Close a microscope base from below and carry its 240 V electrics. Origin: light axis at bench level; x to user, y right, z up.
- Base rim, z 18: sides y ±90 back to x −131, rear x −153.5 over y ±26, front x 66.5, bowed 3.
- Feet 6 high; M4 at (−116, ±79), (55, ±79).
- C14 inlet: 27.5 x 32 window, 2 mm panel, centre (−140.3, −57.4, 25.5), along the slanted rear.
- Switch: 19.8 x 13, 2.5 mm panel, centre (−95, 88, 18).
- Transformer, 0.5 kg: seat z 18, centre (−5, −57), M3 at ±24, ±19.
- Dimmer plate: z 24, screws (−66, 63), (6, 63). Its 60 mm wheel, z 10–16, protrudes sideways.
- Lamp bracket: z 13.8, screws (−41, ±21).
- Door: 48 wide, 5 mm pins at x −28, z 11.1; M3 at (38, 0).
- Lamp walls above: inside x −24.5 to 32, y ±25.

Plug force 50 N, lamp 20 W. 20,000 yearly.

The tray sits between mains parts and a hot lamp, so it is flame-retardant polycarbonate. With this many seats at 20,000 a year, one injection moulding replaces a sheet pan with brackets.

Floor and walls are 2.5 mm, with 1 degree of draft outside and rounded inner corners. Bosses rise to each unit's own height; those for the transformer and the door screw take melted-in M3 inserts, since both may be undone again.

The inlet panel rises above the rim and is about 2 mm thick where the inlet's snaps grip. Two ribs that reach 14 mm back bear the plug's push and pull. Its window needs a slide in the mould. The openings for switch and wheel run out at the upper edge, so they need none; the base closes the switch's.

A wall on three sides of the lamp opening continues the base's lamp walls and stops at z 17.7, short of them. Hinge cradles stand beside it. Twelve slots, 2.4 mm wide, let air in, six of them under the transformer.

CAD program (FreeCAD, mm):

```python
"""Tray."""

from math import radians, sqrt, tan
import FreeCAD as App
import Part
from FreeCAD import Vector

DRAFT = 1
SHUT_OFF = 3  # lean of the edges along which a mould's halves shut on each other
UP, DOWN, FRONT, BACK, RIGHT, LEFT = (Vector(*v) for v in ((0, 0, 1), (0, 0, -1), (1, 0, 0), (-1, 0, 0), (0, 1, 0), (0, -1, 0)))
SIDES = (-1, 1)
FOOT_H = 6
FEET = [(x, s * 79) for x in (-116, 55) for s in SIDES]
BASE_BACK, BASE_CORNER, BASE_FRONT, BASE_BOW, BASE_SIDE = -153.5, -131, 66.5, 3, 90
BASE_RIM = 18
ARM_HALF = 26
WELL_X, WELL_HALF, WELL_WALL = (-24.5, 32), 25, 2  # the lamp well
TRAY_INSET, TRAY_WALL = 2, 2.5
TRAY_FLOOR = FOOT_H + TRAY_WALL
REAR_WALL = Vector(BASE_CORNER - BASE_BACK, ARM_HALF - BASE_SIDE, 0).normalize()
REAR_OUT = REAR_WALL.cross(UP)
INLET = App.Placement(Vector(BASE_BACK, -ARM_HALF, 25.5) + REAR_WALL * 34 - REAR_OUT * TRAY_INSET,
                      App.Rotation(REAR_WALL * -1, DOWN, REAR_OUT, "ZXY"))
INLET_CUT = (27.5, 32)
INLET_PANEL = 2
INLET_TOP = 44.5
SWITCH = Vector(-95, BASE_SIDE - TRAY_INSET, BASE_RIM)
SWITCH_CUT = (19.8, 13)
TRANSFORMER_AT = Vector(-5, -57, BASE_RIM)
TRANSFORMER_HOLES = [Vector(a * 24, b * 19, 0) for a in SIDES for b in SIDES]
DIMMER_AT = Vector(-30, 63, 24)
DIMMER_SPAN = 72
WHEEL_Z = 10
SOCKET_X = -21
DOOR_HINGE, DOOR_HALF, DOOR_END, DOOR_SCREW_X, DOOR_T = Vector(-28, 0, 11.1), 24, 30, 38, 2
DOOR_PIN = 5
BRACKET_Z = 13.8
BRACKET_SCREWS = [(-41, s * 21) for s in SIDES]
TIES = [(-82, -10), (-56, 8)]


def rectangle(x, y, z, radius=0):
    """A wire between limits at height z, with rounded corners if radius is given."""
    (x0, x1), (y0, y1) = x, y
    if not radius:
        return Part.makePolygon([Vector(x0, y0, z), Vector(x1, y0, z), Vector(x1, y1, z), Vector(x0, y1, z), Vector(x0, y0, z)])
    arcs = []
    for px, py, a, b in ((x1 - radius, y0 + radius, LEFT, FRONT), (x1 - radius, y1 - radius, FRONT, RIGHT),
                         (x0 + radius, y1 - radius, RIGHT, BACK), (x0 + radius, y0 + radius, BACK, LEFT)):
        center = Vector(px, py, z)
        arcs.append(Part.Arc(center + a * radius, center + (a + b).normalize() * radius, center + b * radius))
    edges = []
    for i, arc in enumerate(arcs):
        edges += [Part.LineSegment(arcs[i - 1].EndPoint, arc.StartPoint).toShape(), arc.toShape()]
    return Part.Wire(edges)


def pad(x, y, z, angle=DRAFT, radius=0, plane=App.Placement()):
    """A block between limits, narrowing from z[0] toward z[1]."""
    x, y = sorted(x), sorted(y)
    lean = abs(z[1] - z[0]) * tan(radians(angle))
    end = rectangle((x[0] + lean, x[1] - lean), (y[0] + lean, y[1] - lean), z[1], radius - lean if radius else 0)
    block = Part.makeLoft([rectangle(x, y, z[0], radius), end], True, True)
    block.Placement = plane
    return block


def pegs(places, d, z, angle):
    """Bosses or core pins of diameter d at z[0], narrowing toward z[1]."""
    height = abs(z[1] - z[0])
    direction = UP if z[1] > z[0] else DOWN
    points = [Vector(place[0], place[1], z[0]) for place in places]
    if not angle:
        return [Part.makeCylinder(d / 2, height, p, direction) for p in points]
    return [Part.makeCone(d / 2, d / 2 - height * tan(radians(angle)), height, p, direction) for p in points]


def both(half, middle=0):
    return middle - half, middle + half


def base_plan(inset, radius, z):
    """The base's outline at height z, moved in by inset, its front and side corners rounded."""
    depth = inset + radius  # of the roundings' centres
    slant = Vector(ARM_HALF - BASE_SIDE, BASE_CORNER - BASE_BACK, 0).normalize()
    bow_radius = (BASE_SIDE ** 2 + BASE_BOW ** 2) / (2 * BASE_BOW)
    bow = Vector(BASE_FRONT + BASE_BOW - bow_radius, 0, z)
    front = Vector(bow.x + sqrt((bow_radius - depth) ** 2 - (BASE_SIDE - depth) ** 2), BASE_SIDE - depth, z)
    corner = Vector(BASE_CORNER + depth * (slant.y - 1) / slant.x, BASE_SIDE - depth, z)
    back = Vector(BASE_BACK + inset, ARM_HALF - inset * (1 + slant.x) / slant.y, z)
    ahead = (front - bow).normalize()
    half = [front + ahead * radius, front + (ahead + RIGHT).normalize() * radius, front + RIGHT * radius,
            corner + RIGHT * radius, corner + (RIGHT + slant).normalize() * radius, corner + slant * radius, back]
    p = half + [Vector(v.x, -v.y, v.z) for v in reversed(half)]
    curves = [Part.Arc(*p[0:3]), Part.LineSegment(*p[2:4]), Part.Arc(*p[3:6]), Part.LineSegment(*p[5:7]),
              Part.LineSegment(*p[6:8]),
              Part.LineSegment(*p[7:9]), Part.Arc(*p[8:11]), Part.LineSegment(*p[10:12]), Part.Arc(*p[11:14]),
              Part.Arc(p[13], bow + FRONT * (bow_radius - inset), p[0])]
    return Part.Wire([c.toShape() for c in curves])


def base_block(inset, z):
    """The base's plan at z[0], narrowing toward z[1]."""
    radius = max(5 - inset, 2.5)
    lean = abs(z[1] - z[0]) * tan(radians(DRAFT))
    return Part.makeLoft([base_plan(inset, radius, z[0]), base_plan(inset + lean, radius - lean, z[1])], True, True)


def edges_at(shape, z):
    return [e for e in shape.Edges if all(abs(v.Z - z) < 1e-5 for v in e.Vertexes)]


def well_walls(top):
    """The walls round the lamp, thickening from just off the base's rim toward top."""
    z = (BASE_RIM - 0.3, top)
    outside = pad((WELL_X[0] - WELL_WALL, WELL_X[1] + WELL_WALL), both(WELL_HALF + WELL_WALL), z, -DRAFT, 2 + WELL_WALL)
    return outside.cut(pad(WELL_X, both(WELL_HALF), z, DRAFT, 2))


def inlet_window():
    return pad(both(INLET_CUT[0] / 2), both(INLET_CUT[1] / 2), (1, -3), plane=INLET)


def tray_notches():
    """Openings for the dimmer's wheel and the switch"""
    wall, switch = both(3, SWITCH.y - 1), both(SWITCH_CUT[0] / 2, SWITCH.x)
    return [pad(both(22, DIMMER_AT.x), wall, (BASE_RIM, WHEEL_Z - 0.8), SHUT_OFF),
            pad(switch, wall, (BASE_RIM, BASE_RIM - SWITCH_CUT[1] / 2), SHUT_OFF),
            pad(switch, wall, (BASE_RIM, BASE_RIM + SWITCH_CUT[1] / 2), -0.6)]


dimmer_posts = [DIMMER_AT + FRONT * (s * DIMMER_SPAN / 2) for s in SIDES]
transformer_posts = [TRANSFORMER_AT + p for p in TRANSFORMER_HOLES]
upright = App.Placement(Vector(INLET.Base.x, INLET.Base.y, 0), App.Rotation(REAR_WALL * -1, REAR_OUT, UP, "ZXY"))

tray = base_block(TRAY_INSET, (BASE_RIM, FOOT_H))
tray = tray.makeFillet(1, edges_at(tray, FOOT_H))
tray = tray.cut(base_block(TRAY_INSET + TRAY_WALL, (BASE_RIM, TRAY_FLOOR)))
tray = tray.makeFillet(TRAY_WALL / 2, edges_at(tray, TRAY_FLOOR))
tray = tray.fuse(pad(both(17.3), (-INLET_PANEL - 0.15, 0), (BASE_RIM, INLET_TOP), 0.6, plane=upright))
tray = tray.fuse([pad((s * 14.9, s * 17.3), (-14, -0.5), (TRAY_FLOOR, INLET_TOP - 3), 0.6, plane=upright) for s in SIDES])  # they bear the plug's push and pull
tray = tray.cut(inlet_window())
tray = tray.fuse(pad(both(14, SWITCH.x), (SWITCH.y - TRAY_WALL, SWITCH.y), (BASE_RIM, BASE_RIM + 6.2), 0.6))
tray = tray.cut(tray_notches())

# Bosses, hinge cradles, a rib that keeps the wheel on its shaft, the lamp well's foot and opening, vents and slots for cable ties
added = []
for places, d, top in ((FEET, 8.5, BASE_RIM), (transformer_posts, 8.3, BASE_RIM), (dimmer_posts, 6.5, DIMMER_AT.z), (BRACKET_SCREWS, 6.3, BRACKET_Z),
                       ([(DOOR_SCREW_X, 0)], 8.2, FOOT_H + 5)):
    added += pegs(places, d, (TRAY_FLOOR, top), 0.7)
for a in SIDES:
    for b in SIDES:
        added.append(pad(both(1.6, DOOR_HINGE.x + a * (DOOR_PIN / 2 + 1.7)), both(3.3, b * (DOOR_HALF + 3.7)), (TRAY_FLOOR, BRACKET_Z)))
added.append(pad(both(5.5, DIMMER_AT.x), both(0.8, DIMMER_AT.y), (TRAY_FLOOR, WHEEL_Z - 0.5)))
added.append(well_walls(TRAY_FLOOR).cut(pad((DOOR_HINGE.x - 10, SOCKET_X), both(40), (BASE_RIM, TRAY_FLOOR))))
tray = tray.fuse(added).removeSplitter()

tray = tray.cut(pegs(FEET, 4.7, (BASE_RIM, FOOT_H), 0.6) + pegs(transformer_posts, 4, (BASE_RIM, TRAY_FLOOR), 0) + pegs([(DOOR_SCREW_X, 0)], 4, (BASE_RIM, FOOT_H), 0)
                + pegs(dimmer_posts, 2.5, (DIMMER_AT.z, DIMMER_AT.z - 9), 0) + pegs(BRACKET_SCREWS, 2.5, (BRACKET_Z, FOOT_H), 0))
tray = tray.cut(pad((DOOR_HINGE.x - DOOR_HINGE.z + FOOT_H - DOOR_T, DOOR_END), both(DOOR_HALF + 0.3), (TRAY_FLOOR, FOOT_H), 0))
tray = tray.cut([pad(both(1.2, x + 5 * k), y, (TRAY_FLOOR, FOOT_H), 3)
                 for x, y in ((18, (32, 68)), (TRANSFORMER_AT.x - 12.5, both(18, TRANSFORMER_AT.y))) for k in range(6)])
tray = tray.cut([pad(both(1.1, x + s * 3), both(2.2, y), (TRAY_FLOOR, FOOT_H), 3) for x, y in TIES for s in SIDES])

result = tray.removeSplitter()
Part.show(result)
```
